Each end of a mower's axle tube is closed by this part, which also carries the gearmotor inside the tube and seals its shaft toward the wheel. Distances are in mm outward from the tube's end face, on the shaft's axis.

- Tube: bore Ø60, flange Ø85, four M4 threads on Ø76.5 at 45°. A 63 × 2 O-ring lies in the tube's face and needs a flat face against it.
- Gearmotor: Ø42, pilot Ø20 × 2, four M4 threads on Ø36, 10 deep. Its Ø12 shaft is 35 long and must end at 25.
- A 12 × 22 × 7 shaft seal is housed here.
- The turning hub's skirt starts at 9, Ø35.6 inside. The wheel's barrel leaves Ø96.
- Loads: 5 N m torque; 115 N radial at −8.5; 85 N sideways at the ground, 75 below the axis.
- Wet grass and hose jets.
- 16,000 a year.

The motor's face has to lie 10 mm inside the tube, while the plate seals at the tube's end. I cast a 3 mm plate with a ring and four bosses reaching in to the motor, tied by ribs. A380 is stiff enough: the side load makes 85 × 0.075 = 6.4 N m, about 125 N on each of two motor screws.

A 4 mm spigot, Ø59.6, centres the plate in the tube. Outside, a Ø27 nose reaches to 10 mm, 1 mm into the hub's skirt, which shelters the seal from grass. The nose also clears the motor screws' heads.

The Ø22 seal seat and Ø20 pilot are bored in one pass, so seal and shaft share an axis; the 1 mm step between them stops the seal. The motor screws pass into the dry side, so each head has a cast seat 0.8 mm deep for a 1 mm O-ring.

Ribs and bosses have 2.5° draft, and the rim has a small flat for the gate.

The part in build123d (millimetres):

```python
"""Axle end plate."""

import math
from build123d import *

WALL, DRAFT = 3, 1
MOTOR_Z = -10
MOTOR_PILOT = (20, 2)
SEAL_D, SEAL_W, NOSE_D, NOSE_Z, FLANGE_T = 22, 7, 27, 10, 3
SEAL_Z, FOUR, CROSS = NOSE_Z - SEAL_W - 0.3, (0, 90, 180, 270), (45, 135, 225, 315)
MOTOR_BOSS, SPOKE, CAST_DRAFT = 9, 6, 2.5
MOTOR_RING_SEAT = (6.3, 0.8)
TUBE_BORE = 60
PLATE_D = 85
PLATE_PCD = 76.5
PLATE_SPIGOT = 4
PLATE_GATE = 0.5
GEAR_PCD = 36
UP = (Align.CENTER, Align.CENTER, Align.MIN)
CUT = Mode.SUBTRACT


def tan(degrees):
    return math.tan(math.radians(degrees))


def polar(d, angles):
    return [(d / 2 * math.cos(math.radians(a)), d / 2 * math.sin(math.radians(a))) for a in angles]


def oblong(x0, x1, y0, y1, r=0):
    return [(x0, y0, r), (x1, y0, r), (x1, y1, r), (x0, y1, r)]


def plan(corners, z=0, inset=0):
    """A sketch of lines and tangent arcs at height z, inset from its corners."""
    if sum(a[0] * b[1] - a[1] * b[0] for a, b in zip(corners, corners[1:] + corners[:1])) < 0:
        corners = corners[::-1]
    points, arcs, edges = [Vector(x, y, z) for x, y, _ in corners], [], []
    for k, (point, (_, _, r)) in enumerate(zip(points, corners)):
        a, b = (point - points[k - 1]).normalized(), (points[(k + 1) % len(points)] - point).normalized()
        corner = point + Vector(-a.Y - b.Y, a.X + b.X) * (inset / (1 + a.dot(b)))
        r = r and max(r - inset * math.copysign(1, a.cross(b).Z), 0.5)
        leg = r * tan(a.get_angle(b) / 2)
        arcs.append((corner - a * leg, a, corner + b * leg, r))
    for k, (start, way, end, r) in enumerate(arcs):
        edges.append(Edge.make_line(arcs[k - 1][2], start))
        if r:
            edges.append(Edge.make_tangent_arc(start, way, end))
    return Face(Wire(edges))


def drafted(corners, root, tip, inset=0, draft=DRAFT, mode=Mode.ADD, on=Plane.XY):
    """Extrudes an outline from height root to height tip, narrowing by the draft."""
    loft([on * plan(corners, root, inset), on * plan(corners, tip, inset + abs(tip - root) * tan(draft))], ruled=True, mode=mode)


def pegs(places, d, root, tip, mode=Mode.ADD, draft=DRAFT, on=Plane.XY):
    """Round bosses or cored holes, d across at the tip."""
    length, way = abs(tip - root), Rot(0 if tip > root else 180, 0, 0)
    with Locations(*[on.location * Pos(x, y, root) * way for x, y, *_ in places]):
        if draft:
            Cone(d / 2 + length * tan(draft), d / 2, length, align=UP, mode=mode)
        else:
            Cylinder(d / 2, length, align=UP, mode=mode)


def holes(places, d, z0, z1, on=Plane.XY):
    pegs(places, d, z0, z1, CUT, 0, on)


def turned(profile, mode=Mode.ADD):
    """Revolves a profile (r, z) or (r, z, radius) about z."""
    revolve(Plane.XZ * plan([(*p, 0)[:3] for p in profile]), Axis.Z, mode=mode)


CENTRE = [(0, 0)]
M4_CLEAR = 4.5
GEAR_SCREWS = polar(GEAR_PCD, CROSS)
PLATE_SCREWS = polar(PLATE_PCD, CROSS)
SEAL_SEAT = [(SEAL_D / 2 + 0.3, NOSE_Z), (SEAL_D / 2, NOSE_Z - 1), (SEAL_D / 2, SEAL_Z), (MOTOR_PILOT[0] / 2, SEAL_Z), (MOTOR_PILOT[0] / 2, MOTOR_Z)]
SEAL_NOSE = [(0, NOSE_Z), (NOSE_D / 2 - 0.3, NOSE_Z, 0.5), (NOSE_D / 2, FLANGE_T, 0.8)]


def spokes(angles, reach, width, depth):
    for angle in angles:
        drafted(oblong(0, reach, -width / 2, width / 2), 0.5, depth, draft=CAST_DRAFT, on=Plane(Rot(0, 0, angle)))


def motor_bosses(screws):
    """A motor stands on a ring round its pilot and on a boss for each screw."""
    pegs(CENTRE, MOTOR_PILOT[0] + 5, 0.5, MOTOR_Z, draft=CAST_DRAFT)
    pegs(screws, MOTOR_BOSS, 0.5, MOTOR_Z, draft=CAST_DRAFT)


def motor_ring_seats(screws):
    pegs(screws, MOTOR_RING_SEAT[0], FLANGE_T, FLANGE_T - MOTOR_RING_SEAT[1], CUT, CAST_DRAFT)


def motor_bores(screws):
    """The seal's seat and the motor's pilot, in line; the screws' holes with the seats of their O-rings."""
    turned([(0, NOSE_Z), *SEAL_SEAT, (0, MOTOR_Z)], CUT)
    holes(screws, M4_CLEAR, MOTOR_Z, FLANGE_T)
    motor_ring_seats(screws)


SPIGOT_R = TUBE_BORE / 2 - 0.2


def plate_body():
    r, spigot = PLATE_D / 2, SPIGOT_R
    with BuildPart() as body:
        turned([*SEAL_NOSE, (r - 0.15, FLANGE_T, 0.8), (r, 0), (spigot, 0), (spigot - 0.1, 0.6 - PLATE_SPIGOT), (spigot - 0.7, -PLATE_SPIGOT), (spigot - 2.4, -PLATE_SPIGOT), (spigot - 2.7, 0, 0.8), (0, 0)])
        motor_bosses(GEAR_SCREWS)
        spokes(CROSS, GEAR_PCD / 2, SPOKE + 1, MOTOR_Z + 0.5)
        spokes(FOUR, spigot - 1, WALL, 0.5 - PLATE_SPIGOT)
        drafted(oblong(r - PLATE_GATE, r + 5, -r, r), FLANGE_T, 0, mode=CUT)  # flat for the gate
    return body.part


def plate_holes():
    pegs(PLATE_SCREWS, M4_CLEAR, FLANGE_T, 0, CUT, CAST_DRAFT)


with BuildPart() as end_plate:
    add(plate_body())
    motor_bores(GEAR_SCREWS)
    plate_holes()

result = end_plate.part
```
